At the top of a wafer dryer's back, one skin closes the electrics compartment. It carries the 220 V inlet, the main switch and a fan.

- Datum: the seam at its lower edge, and the centreline, seen from behind.
- Room: 480 mm between side skins, 210.9 mm up to the top cover.
- Frame: M5 threads 225 mm either side, 42 and 168.9 mm up. Behind the skin, 420 mm is free between posts, from 26 to 181 mm up.
- Fan: 80 mm square, 25 mm deep, inside; centre 130 mm right, 104 mm up; M4 screws on a 71.5 mm square. Air needs a second opening as large as the fan's.
- Main switch: 22 mm neck, 150 mm left, 132 mm up.
- Cable gland: M20, 70 mm left, 132 mm up. The cord may be pulled with 100 N.
- No 12 mm test finger may enter.
- 40 a year, without tooling.

Mains voltage and a small batch both suit polypropylene sheet: it insulates, so the skin needs no earth wire, and it is routed without tooling. Plain polypropylene, however, burns and drips, and a fault in the compartment could light it. The 10 mm sheet is therefore a flame-retardant grade, UL 94 V-0, which insulates and is routed in the same way. The side skins, the top cover and the control panel in front close the same compartment, so the same grade is asked of their designers. The panel is 479 x 209.9 mm and 10 mm thick.

Air passes through two equal groups of six slots, one over the fan and one beside it. The slots are 60 x 6.5 mm, too narrow for the 12 mm finger, with 5.5 mm bars between them.

The fan's four M4 screws thread straight into the sheet, so no nuts or screw heads show outside. The switch gets a 22.3 mm hole and the gland one of 20.5 mm.

A 100 N pull on the cord bends the panel between its screws with 100 x 155 x 295 / 450 = 10,200 N mm. Across the gland hole, where 189 mm of height is left, this is about 3 MPa. Four M5 screws, sunk 5.5 mm, hold the panel to the posts.

CAD program (build123d, mm):

```python
"""Mains panel, of flame-retardant polypropylene sheet, UL 94 V-0."""

import math
from build123d import *

def cos(angle):
    return math.cos(math.radians(angle))


def paired(*points):
    """Each point on the left and on the right."""
    return [(side * x, y) for x, y in points for side in SIDES]


SIDES = (-1, 1)
CLEAR = {3: 3.4, 4: 4.5, 5: 5.5, 6: 6.6, 8: 9, 10: 10.5}
SINK_D, SINK = 9.5, 5.5  # counterbore for M5
PANEL_HOLE = 22.3
UNION_HOLE = 20.5
WIDTH = 500
SKIRT_Z = 55  # lower edge of the skins
BASE_H, CHAMBER_H, CONTROL_H = 515, 530, 225
TILT = 10  # the chamber fronts lean back, and the spin axes fall to the rear
SKIN = 10
SEAM = 1
KNEE_Z = SKIRT_Z + BASE_H
STEP_Z = CHAMBER_H * cos(TILT)
BROW_Z = KNEE_Z + 2 * STEP_Z
HEIGHT = BROW_Z + CONTROL_H
INNER_X = WIDTH / 2 - SKIN
INNER_Z = HEIGHT - SKIN
REAR_SEAMS = (SKIRT_Z, 548, 1083, 1618, INNER_Z)
REAR_SCREW_IN = 42
VENT_W = 6.5
FAN_AT, ISOLATOR_AT, GLAND_AT, FAN_HOLES = (-130, 1722), (150, 1750), (70, 1750), 71.5
TUBE = 30
POST_X = INNER_X - TUBE / 2
ON, UNDER = (Align.CENTER, Align.CENTER, Align.MIN), (Align.CENTER, Align.CENTER, Align.MAX)


def drill(places, d, depth):
    with Locations(*places):
        Cylinder(d / 2, depth, align=UNDER, mode=Mode.SUBTRACT)


def sink_m5(places, depth):
    drill(places, CLEAR[5], depth)
    drill(places, SINK_D, SINK)


def block(w, h, z0, z1, place=Location(), mode=Mode.ADD):
    with Locations(place * Pos(0, 0, z0)):
        Box(w, h, z1 - z0, align=ON, mode=mode)


def rear_screws(n):
    return REAR_SEAMS[n] + REAR_SCREW_IN, REAR_SEAMS[n + 1] - REAR_SCREW_IN


def on_rear(n, *points):
    """The places of the cabinet's (x, z) on rear panel n."""
    return [Pos(-x, z - REAR_SEAMS[n], SKIN) for x, z in points]


def rear_blank(n):
    height = REAR_SEAMS[n + 1] - REAR_SEAMS[n] - SEAM
    block(2 * INNER_X - SEAM, height, 0, SKIN, Pos(0, height / 2))
    sink_m5(on_rear(n, *paired(*[(POST_X, z) for z in rear_screws(n)])), SKIN)


def vents(places, length, rows):
    with BuildSketch(*places) as slots:
        with GridLocations(0, 12, 1, rows):
            SlotOverall(length, VENT_W)
    extrude(slots.sketch, -SKIN, mode=Mode.SUBTRACT)


with BuildPart() as panel:
    rear_blank(3)
    vents(on_rear(3, FAN_AT, (-20, FAN_AT[1])), 60, 6)
    with Locations(*on_rear(3, FAN_AT)), GridLocations(FAN_HOLES, FAN_HOLES, 2, 2):
        Hole(4 / 2)
    drill(on_rear(3, ISOLATOR_AT), PANEL_HOLE, SKIN)
    drill(on_rear(3, GLAND_AT), UNION_HOLE, SKIN)

result = panel.part
```
